- Removable rear wall of an incubated shaker's cabinet, 400 a year. It carries the mains inlet and lets warm air out of the electrical bay.
- Datum: heights from the floor; x from the cabinet's middle, positive to the right seen from the front.
- Opening: side walls at x ±628.5, a fixed bar above from 905 mm, the cabinet's underside at 295 mm.
- Seats with M4 threads: x -440 to 440 in steps of 220, at heights of 321 and 897 mm; also x ±609.5 at 584 mm.
- Mains inlet: snap-in C14 for panels of 1.5 to 2 mm, cut-out 27.5 x 32 mm, at x 500, height 370 mm.
- Two air tubes, 19 mm outside, pass through at x 354, heights 480 and 820 mm.
- Earth: M5 x 12 weld stud on the inner face at x 570, height 370 mm, with a lead to the cabinet's floor.
- Electrical bay: behind the panel from x 440 to the right wall, with a 200 W supply. Cool air enters it through the side panel, 322 to 556 mm up.
- Fingers must not get in. Wiped with detergent or ethanol.

The inlet decides the sheet: its barbs grip 1.5 to 2 mm, and 1.52 mm DC01 with powder on both faces comes to about 1.7 mm. The panel is a flat piece, 1,255 x 609 mm, cut by laser or punch with no bends. It leaves 0.8 mm to the side walls and to the bar above, so it lifts straight off once its twelve screws are out.

Air enters the bay low at the side, so the outlet belongs high at the back. 112 upright slots of 25 x 4.5 mm start at 607 mm, above the highest inlet slot, and warm air rises through them. Together they open 112 x 108 = 12,100 mm². At 4.5 mm wide they keep fingers out, and at least 5.5 mm of metal remains between neighbouring columns.

The air tubes pass through 22 mm holes with 1.5 mm to spare all round, so the panel slides off over them. Screw holes are 4.5 mm for M4.

Powder insulates the panel from its seats, so the screws can't be trusted to earth it. The M5 stud does that: it is welded on after cutting, and the powder is masked round it. It is a piece of its own and is not in the program below. Before the panel comes off, the mains cord is pulled; the earth lead is undone last.

The part in FreeCAD (millimetres):

```python
"""Back panel, drawn flat: x from the cabinet's middle, y is the height from the floor, z = 0 is the outer face."""

import FreeCAD as App
import Part
from FreeCAD import Vector

SIDES = (-1, 1)
THIN = 1.52
THICK = 3.04
CLEAR = {3: 3.4, 4: 4.5, 5: 5.5, 6: 6.6, 8: 9}
SEAM = 0.8
HALF_W = 630
BOTTOM = 295
BAY_Z = BOTTOM + THICK
SERVICE_SCREW_Z = 584
VENT_SLOT = (25, 4.5)
VENT_PITCH = (10, 32)
TAB, TAB_HOLE, PANEL_EDGE = (30, 40), 7, 8
HINGE_BAR_Z = 905
BACK_SCREWS = [(x, z) for z in (HINGE_BAR_Z - PANEL_EDGE, BAY_Z + TAB[0] - TAB_HOLE) for x in range(-440, 441, 220)]
POST_HOLE = 19
BACK_VENT_AT, BACK_VENT_COUNT = (440, 620), (16, 7)
INLET_AT, INLET_CUT = (500, 370), (27.5, 32)  # IEC 60320 C14
CX = -140
CHAMBER_W = 850
RIGHT = CX + CHAMBER_W / 2
DUCT_END = 420
DUCT_X = (RIGHT + THICK + DUCT_END) / 2
BREATHER, BREATHER_Z = (19.05, 1.5), (480, 820)  # air tubes: outside diameter and wall; heights


def holes(d, points):
    return [Part.Wire(Part.makeCircle(d / 2, Vector(x, y, 0))) for x, y in points]


def rect(x0, y0, x1, y1):
    return Part.makePolygon([Vector(x0, y0, 0), Vector(x1, y0, 0), Vector(x1, y1, 0), Vector(x0, y1, 0), Vector(x0, y0, 0)])


def slot(length, width):
    """Upright slot about the origin, from two equal halves."""
    r = width / 2
    h = length / 2 - r
    half = Part.Wire([
        Part.makeLine(Vector(r, 0, 0), Vector(r, h, 0)),
        Part.Arc(Vector(r, h, 0), Vector(0, h + r, 0), Vector(-r, h, 0)).toShape(),
        Part.makeLine(Vector(-r, h, 0), Vector(-r, 0, 0)),
    ])
    return Part.Wire([half, half.rotated(Vector(0, 0, 0), Vector(0, 0, 1), 180)])


def staggered(at, pitch, count):
    """Columns of holes, every other one lifted by half a pitch."""
    return [(at[0] + i * pitch[0], at[1] + (j + i % 2 / 2) * pitch[1]) for i in range(count[0]) for j in range(count[1])]


POST_SCREWS = [(s * (HALF_W - THIN - POST_HOLE), SERVICE_SCREW_Z) for s in SIDES]

outline = rect(THIN + SEAM - HALF_W, BOTTOM, HALF_W - THIN - SEAM, HINGE_BAR_Z - SEAM)
openings = holes(CLEAR[4], BACK_SCREWS + POST_SCREWS)
openings += holes(BREATHER[0] + 3, [(DUCT_X, z) for z in BREATHER_Z])
openings.append(rect(
    INLET_AT[0] - INLET_CUT[0] / 2, INLET_AT[1] - INLET_CUT[1] / 2,
    INLET_AT[0] + INLET_CUT[0] / 2, INLET_AT[1] + INLET_CUT[1] / 2,
))
vent = slot(*VENT_SLOT)
openings += [vent.translated(Vector(x, y, 0)) for x, y in staggered(BACK_VENT_AT, VENT_PITCH, BACK_VENT_COUNT)]

result = Part.makeFace([outline] + openings, "Part::FaceMakerBullseye").extrude(Vector(0, 0, THIN))
Part.show(result)
```
